Sixteen 4 mm ports lead from the flat rear face of a 20 mm square feed tube, with 3 mm corner radii, into three plastic valve blocks, which stand 46 mm apart. The joint must hold herbicide at 6.2 bar. From the tube's middle, the ports lie on its centre line at 15, 45, 75, 105, 135, 210, 330 and 450 mm to either side. Once the screws are tight, 2.4 mm remains between tube and blocks. One seal should serve all the ports and stay in place while the blocks are fitted. Eighty a year are needed.

FKM withstands a wide range of herbicides and solvents. A 3 mm sheet in the 2.4 mm gap is squeezed by a fifth, enough to seal without overloading the plastic.

A full strip 12 mm wide would press on about 9,500 mm². Only the ports need sealing, so each has a 12 mm ring, and a 3 mm web joins the rings. That cuts the squeezed area to about 3,400 mm², little more than a third: 1,500 at the rings and 1,900 on the web. The screws have far less to squeeze, though more than half of their force still goes into the web, which seals nothing. The rings stay within the 14 mm flat between the tube's corner radii.

The holes are 5 mm, which leaves half a millimetre round each port when the rubber is laid. The squeeze then bulges it inward by about as much, so rubber that lies half a millimetre off covers one edge of a port, but leaves most of it open.

The web also keeps sixteen rings at their pitch in one piece, which is stuck to the tube before assembly. It is cut from flat sheet; a moulding tool would not pay at 80 a year.

CAD program (CadQuery, mm):

```python
"""Manifold gasket. A ring at each port, on a narrow web, so that the screws squeeze far less than a full strip."""

import cadquery as cq

SIDES = (-1, 1)  # right, left
NARROW_PITCH = 30
WIDE_PITCH = 120
NARROW = 10
WIDE = 3
NARROW_LENGTH = NARROW * NARROW_PITCH
WIDE_Y = (NARROW_LENGTH + WIDE * WIDE_PITCH) / 2
NARROW_YS = [(k - (NARROW - 1) / 2) * NARROW_PITCH for k in range(NARROW)]
WIDE_PLACES = [(k - (WIDE - 1) / 2) * WIDE_PITCH for k in range(WIDE)]
WIDE_YS = [s * WIDE_Y + y for s in SIDES for y in WIDE_PLACES]
VALVE_YS = sorted(NARROW_YS + WIDE_YS)
PIPE_PORT = 4
GASKET = 3
GASKET_RING = 12
GASKET_WEB = 3

ports = [(y, 0) for y in VALVE_YS]

gasket = (
    cq.Workplane("YZ")
    .rect(VALVE_YS[-1] - VALVE_YS[0], GASKET_WEB)
    .extrude(GASKET)
    .pushPoints(ports)
    .circle(GASKET_RING / 2)
    .extrude(GASKET)
    .pushPoints(ports)
    .circle((PIPE_PORT + 1) / 2)
    .cutBlind(GASKET)
)

result = gasket
```
